- Carries the left end of a suction head on its tilt pivot. The operator's camera looks down past it, so it should hide as little as possible.
- Datum: the pivot's axis. A flanged bush is pressed in there from the inner side: its body is 26.08 outside and 12.7 long, and its flange, 44 across and 9.65 thick, lies on the bracket's inner face.
- The head's plate lies 41 below the axis. Two M4 screws come up through it, 14 ahead of the axis and 14 behind.
- Worst load: the crawler pushes the head against a wall with all its pull, 270 N level, taken by this side alone. The pivot itself passes on no moment.
- Under water; 150 needed a year.

To keep the view I want a clear material, and polycarbonate is the clear one that takes a knock without cracking. A flat plate 12.7 thick is as wide as the bush's body is long, so the body is held over its full length. It is milled and then polished.

The bracket is 48 wide, which leaves 11 beside the bore on each side, or 7 where a 4 mm hole passes through. The foot is what the load tests: 270 N at 41 mm is 11 N m, and over screws 28 apart that is about 395 N on one. The M4 threads go 11.5 deep into the foot. With some 10 engaged, they shear at about 6 MPa, which polycarbonate can take without inserts.

One upper corner is rounded at 22 and the other at 4. Four 4 mm holes surround the bore on a circle of 37.

CAD program (FreeCAD, mm):

```python
"""Head bracket. z is the pivot's axis and runs outward from the inner face; y is up, x to the rear."""

import math
import FreeCAD as App
import Part
from FreeCAD import Vector

PITCH = {2: 0.4, 2.5: 0.45, 3: 0.5, 4: 0.7, 5: 0.8, 6: 1, 8: 1.25, 10: 1.5, 12: 1.5, 16: 1.5, 48: 1.5}
TAP_DRILL = {2: 1.6, 2.5: 2.05, 3: 2.5, 4: 3.3, 5: 4.2, 6: 5, 8: 6.8, 10: 8.5, 12: 10.5, 16: 14.5, 48: 46.5}
HEAD_TOP = -41
BRACKET_T = 12.7
BRACKET_R = 24
BRACKET_SCREW = 14
BUSH_D = 26
SIDES = (1, -1)


def polar(r, angle, at=(0, 0)):
    return at[0] + r * math.cos(math.radians(angle)), at[1] + r * math.sin(math.radians(angle))


def ring_of(d, count, z=0, start=0):
    return [Vector(*polar(d / 2, start + 360 * k / count), z) for k in range(count)]


def tapped(at, way, m, depth):
    """A blind thread; the tap drill goes two pitches further."""
    r, floor = TAP_DRILL[m] / 2, depth + 2 * PITCH[m]
    thread = Part.makeCylinder(m / 2, depth, at, way)
    drill = Part.makeCylinder(r, floor, at, way)
    tip = Part.makeCone(r, 0, r * math.tan(math.radians(20)), at + way * floor, way)
    return thread.multiFuse([drill, tip]).removeSplitter()


thickness = BRACKET_T
corner = 4
round_r = BRACKET_R - 2

# Outline, with its two upper corners rounded
c1 = (BRACKET_R - round_r, BRACKET_R - round_r)
c2 = (-BRACKET_R + corner, BRACKET_R - corner)
p1 = Vector(BRACKET_R, HEAD_TOP, 0)
p2 = Vector(BRACKET_R, c1[1], 0)
p3 = Vector(c1[0], BRACKET_R, 0)
p4 = Vector(c2[0], BRACKET_R, 0)
p5 = Vector(-BRACKET_R, c2[1], 0)
p6 = Vector(-BRACKET_R, HEAD_TOP, 0)
outline = Part.Wire([
    Part.LineSegment(p1, p2).toShape(),
    Part.Arc(p2, Vector(*polar(round_r, 45, c1), 0), p3).toShape(),
    Part.LineSegment(p3, p4).toShape(),
    Part.Arc(p4, Vector(*polar(corner, 135, c2), 0), p5).toShape(),
    Part.LineSegment(p5, p6).toShape(),
    Part.LineSegment(p6, p1).toShape(),
])

part = Part.Face(outline).extrude(Vector(0, 0, thickness))
part = part.cut(Part.makeCylinder(BUSH_D / 2, thickness))
for place in ring_of(37, 4):
    part = part.cut(Part.makeCylinder(4 / 2, thickness, place))
for s in SIDES:
    part = part.cut(tapped(Vector(s * BRACKET_SCREW, HEAD_TOP, BRACKET_T / 2), Vector(0, 1, 0), 4, 11.5))

result = part
Part.show(result)
```
